Each of a drone's six arms ends in a green navigation light. This piece covers it and keeps rain out of the arm.

Datum: the flat end face of the arm's clamp, on the tube's axis. The clamp is open with a 35.15 mm bore, chamfered 0.4 mm at its mouth. A round lamp board with LEDs lies 6 mm inside the face, glued to the end of the arm's tube with a bead of silicone. On the board sits a foam ring, 34.6 mm outside, 28.6 inside and 4 mm thick, that has to be squeezed to 2.7 mm. Two M2.5 threads in the end face are 21.8 mm below the axis and 4.6 mm to each side; their screws have 4.5 mm heads. Nothing limits the piece outward.

The light should be seen from the side as well as from the end. It gets knocks when the arms are folded, sun, and frost to -10 °C. 1,200 a year.

A clear piece that takes knocks in frost points to polycarbonate, tinted green. The grade is UV-stabilised, because plain polycarbonate turns yellow and brittle in the sun. With 1,200 a year and this shape, it is injection moulded. The mould parts at the shoulder that meets the clamp's face, and the gate is on the tab, away from the light.

A 34.6 mm spigot enters the bore by 3.3 mm. With the board at 6 mm that leaves 2.7 mm for the foam. Outside, the dome is 36.5 mm across and stands out 20 mm, so light leaves sideways too; it has twelve flutes round it and a grooved button on its nose.

The hollow follows the outside, 28.6 mm wide at its mouth like the foam ring, and narrows inward so that the core draws. Its inner corners have a 2 mm radius, because polycarbonate cracks from sharp ones. A tab 18 mm wide and 4 mm thick reaches 30 mm down and takes both screws in 2.9 mm holes, with their heads clear of the dome.

Knocks on the dome bend the tab where it meets the dome and the spigot, and sharp corners would start cracks just there. So the corner between the tab's front and the dome has a 1 mm radius, which the screws' heads clear by 1.3 mm, and the corners at the tab's sides have 2 mm. The one round the spigot's root has 0.4 mm, for which the bore's chamfer has room. The feet of the flutes, two of which stand only 1 mm above the tab, and the floor of the groove round the button have a 0.5 mm radius.

CAD program (FreeCAD, mm):

```python
"""Lens. The origin is the datum; z points out of the arm, and y is up."""

import math
import FreeCAD as App
import Part
from FreeCAD import Vector

CLEAR = {2.5: 2.9, 3: 3.4, 4: 4.5, 6: 6.4}
SEAL_GAP = 2.7
LENS_D, LENS_L, LENS_NOSE, LENS_BUTTON, LENS_FLUTES = 36.5, 20, 25, 16, 12
LENS_GROOVE = (1.6, 0.7)  # round the button: wide, deep
LAMP_SINK, LENS_BORE = 6, 28.6
LENS_CORNER = 2  # inside radii, over half the wall
LENS_ROOT, LENS_FLANK, LENS_NECK, LENS_FOOT = 1, 2, 0.4, 0.5  # outside radii: tab's front, tab's sides, spigot's root, feet of flutes and groove
LENS_SPIGOT = LAMP_SINK - SEAL_GAP
LENS_TAB_W, LENS_TAB_L, LENS_TAB_T = 18, 30, 4
LENS_SCREWS = [(-4.6, -21.8), (4.6, -21.8)]
LAMP_D = 34.6
Z = Vector(0, 0, 1)


def turned(points, rounds):
    """A solid turned about z from (radius, z) points; rounds maps a point's index to its corner radius."""
    places = [Vector(x, 0, z) for x, z in points]
    corners = []
    for i, p in enumerate(places):
        if i not in rounds:
            corners.append((p, None, p))
            continue
        radius = rounds[i]
        a = (places[i - 1] - p).normalize()
        b = (places[(i + 1) % len(places)] - p).normalize()
        half = a.getAngle(b) / 2
        reach = radius / math.tan(half)
        middle = p + (a + b).normalize() * (radius / math.sin(half) - radius)
        corners.append((p + a * reach, middle, p + b * reach))
    edges = []
    for i, (start, middle, end) in enumerate(corners):
        edges.append(Part.LineSegment(corners[i - 1][2], start).toShape())
        if middle is not None:
            edges.append(Part.Arc(start, middle, end).toShape())
    return Part.Face(Part.Wire(edges)).revolve(Vector(0, 0, 0), Z, 360)


LENS_INSIDE = [(LENS_BORE / 2, -LENS_SPIGOT), (LENS_BORE / 2 - 0.5, 10.5), (LENS_NOSE / 2 - 2, LENS_L - 4.5), (0, LENS_L - 3.5)]


def lens_hollow():
    return turned([(0, -LENS_SPIGOT)] + LENS_INSIDE, {2: LENS_CORNER, 3: LENS_CORNER})


r, button, nose, (wide, deep) = LENS_D / 2, LENS_BUTTON / 2, LENS_L - 2, LENS_GROOVE
outside = [(0, LENS_L), (button - 1, LENS_L - 0.4), (button + 0.3, nose - deep), (button + wide - 0.2, nose - deep), (button + wide, nose), (LENS_NOSE / 2, nose), (r - 1.2, 12), (r, 0),
           (LAMP_D / 2 + 0.1, 0), (LAMP_D / 2, -LENS_SPIGOT)]


def tab_outline(inset, z):
    """The tab's outline at height z, drawn in by inset and closed inside the dome's wall."""
    def around(x, y, radius, angle):
        return Vector(x + radius * math.cos(angle), y + radius * math.sin(angle), z)

    # the flank's round ends just under the dome's skin, whose lean the tab shares
    x = LENS_TAB_W / 2 + LENS_FLANK
    y = -math.sqrt((r - 0.05 + LENS_FLANK) ** 2 - x ** 2)
    inward = math.atan2(-y, -x)
    root = [around(x, y, LENS_FLANK + inset, t) for t in (inward, (inward + math.pi) / 2, math.pi)]
    x, y = LENS_TAB_W / 2 - LENS_FLANK, LENS_FLANK - LENS_TAB_L
    tip = [around(x, y, LENS_FLANK - inset, t) for t in (0, -math.pi / 4, -math.pi / 2)]
    root_left = [Vector(-p.x, p.y, z) for p in reversed(root)]
    tip_left = [Vector(-p.x, p.y, z) for p in reversed(tip)]
    arcs = [root, tip, tip_left, root_left]
    edges = []
    for i, arc in enumerate(arcs):
        edges.append(Part.Arc(*arc).toShape())
        edges.append(Part.LineSegment(arc[2], arcs[(i + 1) % 4][0]).toShape())
    return Part.Wire(edges)


flute = turned([(0, 0), (2, 0), (4, LENS_L), (0, LENS_L)], {1: LENS_FOOT})
flute.translate(Vector(r + 0.8, 0, LENS_TAB_T + 1))

height = LENS_TAB_T + 0.9
tab = Part.makeLoft([tab_outline(0, 0), tab_outline(height * math.tan(math.radians(5.7)), height)], True, True)

# cuts the tab to its thickness, but for the round that runs up into the dome
x = r - 0.51
front = turned([(x, LENS_TAB_T), (x + LENS_TAB_L, LENS_TAB_T), (x + LENS_TAB_L, 2 * LENS_TAB_T), (x, 2 * LENS_TAB_T)], {0: LENS_ROOT})
tab = tab.cut(front)

dome = turned(outside + [(0, -LENS_SPIGOT)], {2: LENS_FOOT, 3: LENS_FOOT, 8: LENS_NECK})
lens = dome.fuse(tab).removeSplitter()
lens = lens.cut(lens_hollow())
for i in range(LENS_FLUTES):
    lens = lens.cut(flute.rotated(Vector(0, 0, 0), Z, (180 + 360 * i) / LENS_FLUTES))
for x, y in LENS_SCREWS:
    lens = lens.cut(Part.makeCylinder(CLEAR[2.5] / 2, LENS_TAB_T + 2, Vector(x, y, -1)))

result = lens.removeSplitter()
Part.show(result)
```
